Cabinet door for the right leg of a field robot, ten a year. Take x from the cabinet's middle, heights from its mid-height, and depth outward from its back.

- The frame's face is at depth 156. The door's outside should be flush with the leg, at depth 170.
- A foam gasket on the door covers x = -338 to 364 and heights ±140. It seals when squeezed to 12 mm.
- End walls stand at x = ±377. The cabinet is 300 high.
- The hinge pins are at x = -367, depth 164. Their leaves take M4 screws at x = -350, heights ±56 and ±122.
- Two quarter-turn locks sit at x = 322, heights ±80. Their cut-out is 22.5 mm round, 20.1 across flats.
- A key switch with a 54 mm guard ring and a start button 27 mm across go near the hinges. Both fit panel holes to IEC 60947-5-1.

Two stiffening ribs will be bonded inside. Rain, mud and splashing water are normal.

The gasket's 12 mm between the frame's face at 156 and the outside at 170 leaves 2 mm for the sheet. The door is 2 mm 5052, laser cut, folded, brushed and anodised.

It is 742 mm long, 6 mm short of the wall at each end. When it opens, its rear corner swings on a 7.2 mm radius about the pins and reaches x = -374, so it clears the wall.

The top and bottom edges fold back 12 mm. They stiffen the long edges and shield the gasket from splashes, and stop 2 mm before the frame.

The locks' holes have flats, which keep the housings from turning. The switch and button holes are 22.3 mm with a notch, at x = -265 and heights 20 and 85. Those 65 mm leave about 24 between the guard ring and the button. Being near the hinges, their wires move little when the door swings. Four 4.5 mm holes take the hinges.

The part in CadQuery (millimetres):

```python
"""Right door."""

import cadquery as cq

ENDS = (1, -1)
CLEAR = {3: 3.4, 4: 4.5, 5: 5.5, 6: 6.6, 8: 9}  # clearance holes by thread
SHEET = 2
BEND_R = 2
EDGE_BREAK = 0.3
PANEL_HOLE_D, PANEL_NOTCH = 22.3, (3.2, 24.1)  # IEC 60947-5-1 panel hole with its notch
CABINET_H = 300
CABINET_DEPTH = 170
DOOR_X, DOOR_FLANGE = 371, 12
HINGE_H = 89
HINGE_SCREW_X = -350
HINGE_DOOR_SCREW = 33
LOCK_X = 322
LOCK_H = 80
LOCK_HOLE = (22.5, 20.1)  # standard cut-out of an M22 quarter-turn lock: diameter, across the flats
SWITCH_X, SWITCH_H, BUTTON_H = -265, 20, 85


def panel_hole():
    reach = PANEL_NOTCH[1] - PANEL_HOLE_D / 2
    return (
        cq.Sketch()
        .circle(PANEL_HOLE_D / 2)
        .push([(reach / 2, 0)])
        .rect(reach, PANEL_NOTCH[0])
        .reset()
        .clean()
    )


DOOR_HINGE_SCREWS = [(HINGE_SCREW_X, e * HINGE_H + k * HINGE_DOOR_SCREW) for e in ENDS for k in ENDS]


def double_d(d, flats):
    return cq.Sketch().circle(d / 2).rect(flats, d + 1, mode="i")


side = -1

back = CABINET_DEPTH - DOOR_FLANGE
inside = (
    cq.Workplane("XY", origin=(0, 0, back))
    .box(2 * DOOR_X, CABINET_H - 2 * SHEET, DOOR_FLANGE - SHEET, centered=(True, True, False))
    .edges("|X and >Z")
    .fillet(BEND_R)
)
leaf = (
    cq.Workplane("XY", origin=(0, 0, back))
    .box(2 * DOOR_X, CABINET_H, DOOR_FLANGE, centered=(True, True, False))
    .edges("|X and >Z")
    .fillet(BEND_R + SHEET)
    .cut(inside)
)

# Chamfers the cut edges on both faces of the sheet, not the short ones across its thickness
leaf = (
    leaf.faces("<X or >X or <Z")
    .edges()
    .filter(lambda e: e.Length() > SHEET + 0.5)
    .chamfer(EDGE_BREAK)
)

leaf = (
    leaf.copyWorkplane(cq.Workplane("XY", origin=(0, 0, CABINET_DEPTH)))
    .pushPoints([(LOCK_X, e * LOCK_H) for e in ENDS])
    .placeSketch(double_d(*LOCK_HOLE))
    .cutBlind(-SHEET)
    .pushPoints([(SWITCH_X, -side * h) for h in (SWITCH_H, BUTTON_H)])
    .placeSketch(panel_hole())
    .cutBlind(-SHEET)
    .pushPoints(DOOR_HINGE_SCREWS)
    .hole(CLEAR[4])
)

result = leaf
```
